- Rear wall of a 36 V battery pack; carries its electrics and vents its gas. Indoors, 3,000 a year.
- Places are (x from the middle, z from the table), in mm.
- Base floor: z 6; its sides: x ±68.6, up to z 25. Cover inside: x ±69.7, z 213.2.
- M3 screws 9 in from the outer face: up through the base at x 0, ±50; in through the cover at z 180.
- Top rail: 28 wide, flush at z 213.2, lifts off upward; M3 (0, 204.2).
- Breaker: boss 19 x 36.5 at (52, 170); M3 (52, 143.8), (52, 196.2).
- Sockets: 16 x 36.5 at (52, 48), (52, 102); 70 N push. Their bracket: M4 at x 51, z 21, 75, 129.
- Minus post: M3 (±15, 140). Shutter, outside: M3 (18.5, 60), (-5.5, 36). Earth bolt: M4 (-50, 70), 0.1 ohm at most.
- Gas needs 1.4 cm²; no opening may pass a 12 mm finger.

Many openings and 3,000 a year suit a laser-cut and bent sheet without a die of its own. I use DC01, powder coated, with the coat masked where the panel is earthed.

The push on a plug reaches the panel through the bracket's three screws, so the sheet is 1.5 mm thick. At 1.0 mm it would bend 1.5³ = 3.4 times as far. Flanges 15 mm deep stiffen all four edges. The side flange runs 7 mm from the sockets' windows.

The side flanges start at z 26, just above the base's sides. Below that the panel narrows to 132.2 mm and stands between them. A 30 mm gap in the top flange lets the rail lie flush and lift straight off.

The base, cover and shutter screws need threads here. The sheet would give an M3 screw only three turns, so it has holes for seven clinch nuts.

Each socket window leaves 0.75 mm round its socket. Nearer the middle, two rows of 11 slots, 3.5 x 16 mm, give 11.7 cm² and stop a finger.

CAD program (CadQuery, mm):

```python
"""Rear panel. Flanged panel with vents and the windows of breaker and sockets."""

from math import isclose
import cadquery as cq

WIDTH = 145
HEIGHT = 216
DEPTH = 400
BEZEL_H = 213
SHEET = 1.0
COVER_T = 0.8
BEND_R = 1.0
CORNER_R = 3  # free corners that hands and leads meet
FLANGE, SCREW_IN = 15, 9  # width of a flange, and its screw line from the outer face
CLINCH_HOLE = {3: 4.2, 4: 5.4}
CLEAR = {3: 3.4, 4: 4.5, 5: 5.5}  # ISO 273 medium
WIDE_HOLE = 4  # for M3, where bends or shrinkage lie between the holes
CASE_INSET = 2  # the cover lies this far inside the bezel's rim
REAR_T, REAR_RELIEF = 1.5, 3.5  # the rear panel is thicker, as it takes the push on a plug
COVER_X = WIDTH / 2 - CASE_INSET
COVER_Z = HEIGHT - CASE_INSET
COAT = 0.1  # room for the powder coat inside the cover
FRAME_X = COVER_X - COVER_T - COAT
FRAME_Z = COVER_Z - COVER_T
BASE_Z = HEIGHT - BEZEL_H + CASE_INSET
FLOOR_Z = BASE_Z + SHEET
BASE_TOP = BASE_Z + 20
SIDE_FLANGE_ZS = (BASE_TOP + SHEET, 195)  # they end low, so that the cover's legs can spring over them
COVER_SCREW_ZS = (19, 180)
PANEL_SCREW_XS = (-50, 0, 50)
RAIL_W = 28
VENT_W, VENT_H, VENT_PITCH, VENTS = 3.5, 16, 7, 11
VENT_X, VENT_ZS = -14, (102, 187)
PORT_X = 52  # breaker, sockets and their leads stand beside the rear block's way out
EARTH_X = -50
EARTH_Z = 70
BREAKER_W = 19
BREAKER_Z = 170
BREAKER_BOSS_H = 36.5
BREAKER_PLAY = 0.5
BREAKER_WINDOW = (BREAKER_W + BREAKER_PLAY, BREAKER_BOSS_H + BREAKER_PLAY, 0.5)  # wide, high, corner
BREAKER_SCREWS = 52.4
SOCKET_W = 36.5
SOCKET_T = 16
SOCKET_ZS = (102, 48)  # to the UPS, to the next pack
WINDOW_PLAY = 1.5
SOCKET_WINDOW = (SOCKET_T + WINDOW_PLAY, SOCKET_W + WINDOW_PLAY, 2)  # wide, high, corner
BRACKET_X = PORT_X + SOCKET_T / 2
BRACKET_Z = sum(SOCKET_ZS) / 2
FINGER_PITCH = SOCKET_ZS[0] - SOCKET_ZS[1]
MOUNT_T = 2
FINGER_SCREW_IN = 11
FINGER_ZS = [BRACKET_Z + n * FINGER_PITCH for n in (-1, 0, 1)]
SHUTTER_W = 74
SHUTTER_LAP = 11
SHUTTER_TRAVEL = 21
SHUTTER_SLOTS = ((3, -12), (-21, 12))  # staggered along the slide, so that it can't cock
SHUTTER_X = PORT_X + SHUTTER_LAP - SHUTTER_W / 2
POST_Z = 140
POST_SCREWS = 30
SIDES = (-1, 1)
AFT = (0, 1, 0)

edge = DEPTH - FLANGE
SCREW_Y = DEPTH - SCREW_IN


def folded(plane, low, high, t=REAR_T, r=BEND_R):
    """The section of a sheet with a flange at each end, bent at its corners."""
    bend = r + t
    return (
        cq.Workplane(plane)
        .moveTo(edge, low)
        .lineTo(DEPTH - bend, low)
        .tangentArcPoint((DEPTH, low + bend), relative=False)
        .lineTo(DEPTH, high - bend)
        .tangentArcPoint((DEPTH - bend, high), relative=False)
        .lineTo(edge, high)
        .lineTo(edge, high - t)
        .lineTo(DEPTH - bend, high - t)
        .tangentArcPoint((DEPTH - t, high - bend), relative=False)
        .lineTo(DEPTH - t, low + bend)
        .tangentArcPoint((DEPTH - bend, low + t), relative=False)
        .lineTo(edge, low + t)
        .close()
    )


def windows(places, wide, high, corner):
    """Cutters for windows with rounded corners in the rear wall."""
    return rear.pushPoints(places).rect(wide, high).extrude(REAR_T).edges("|Y").fillet(corner)


def holes(places, d):
    """Cutters for round holes in the rear wall."""
    return rear.pushPoints(places).circle(d / 2).extrude(REAR_T)


# x and z of the screws in the rear wall
RAIL_REAR_SCREW = (0, FRAME_Z - SCREW_IN)
BREAKER_FIXINGS = [(PORT_X, BREAKER_Z + s * BREAKER_SCREWS / 2) for s in SIDES]
BRACKET_FIXINGS = [(BRACKET_X + MOUNT_T - FINGER_SCREW_IN, z) for z in FINGER_ZS]
SHUTTER_FIXINGS = [(SHUTTER_X + x - SHUTTER_TRAVEL / 2, SOCKET_ZS[1] - down) for x, down in SHUTTER_SLOTS]
POST_FIXINGS = [(s * POST_SCREWS / 2, POST_Z) for s in SIDES]
EARTH_OUTSIDE = (EARTH_X, EARTH_Z)

wall = folded(cq.Plane.named("YZ"), FLOOR_Z, FRAME_Z).extrude(FRAME_X - REAR_RELIEF, both=True)
sides = folded(
    cq.Plane(origin=(0, 0, SIDE_FLANGE_ZS[0]), xDir=AFT, normal=(0, 0, 1)), -FRAME_X, FRAME_X
).extrude(SIDE_FLANGE_ZS[1] - SIDE_FLANGE_ZS[0])
panel = wall.union(sides)

# the top rail lies flush in a gap of the top flange
panel = panel.cut(
    cq.Workplane(origin=(0, DEPTH, FRAME_Z)).box(RAIL_W + 2 * SHEET, 2 * FLANGE, 2 * REAR_RELIEF)
)

# round the free corners of the flanges
panel = (
    panel.faces("<Y")
    .edges()
    .filter(lambda e: isclose(e.Length(), REAR_T, abs_tol=1e-5))
    .fillet(CORNER_R)
)

# vents and windows
rear = cq.Workplane("XZ", origin=(0, DEPTH, 0))
vents = (
    rear.center(VENT_X, sum(VENT_ZS) / 2)
    .rarray(VENT_PITCH, VENT_ZS[1] - VENT_ZS[0], VENTS, 2)
    .slot2D(VENT_H, VENT_W, 90)
    .extrude(REAR_T)
)
panel = (
    panel.cut(vents)
    .cut(windows([(PORT_X, z) for z in SOCKET_ZS], *SOCKET_WINDOW))
    .cut(windows([(PORT_X, BREAKER_Z)], *BREAKER_WINDOW))
)

# clinch nuts for the cover and the base
cover_holes = (
    cq.Workplane("YZ")
    .center(SCREW_Y, COVER_SCREW_ZS[1])
    .circle(CLINCH_HOLE[3] / 2)
    .extrude(FRAME_X + SHEET, both=True)
)
base_holes = (
    cq.Workplane("XY", origin=(0, 0, FLOOR_Z))
    .pushPoints([(x, SCREW_Y) for x in PANEL_SCREW_XS])
    .circle(CLINCH_HOLE[3] / 2)
    .extrude(REAR_T)
)
panel = panel.cut(cover_holes).cut(base_holes)

# holes in the rear wall
panel = (
    panel.cut(holes(SHUTTER_FIXINGS, CLINCH_HOLE[3]))
    .cut(holes(BREAKER_FIXINGS + POST_FIXINGS, CLEAR[3]))
    .cut(holes([RAIL_REAR_SCREW], WIDE_HOLE))
    .cut(holes([EARTH_OUTSIDE, *BRACKET_FIXINGS], CLEAR[4]))
)

result = panel
```
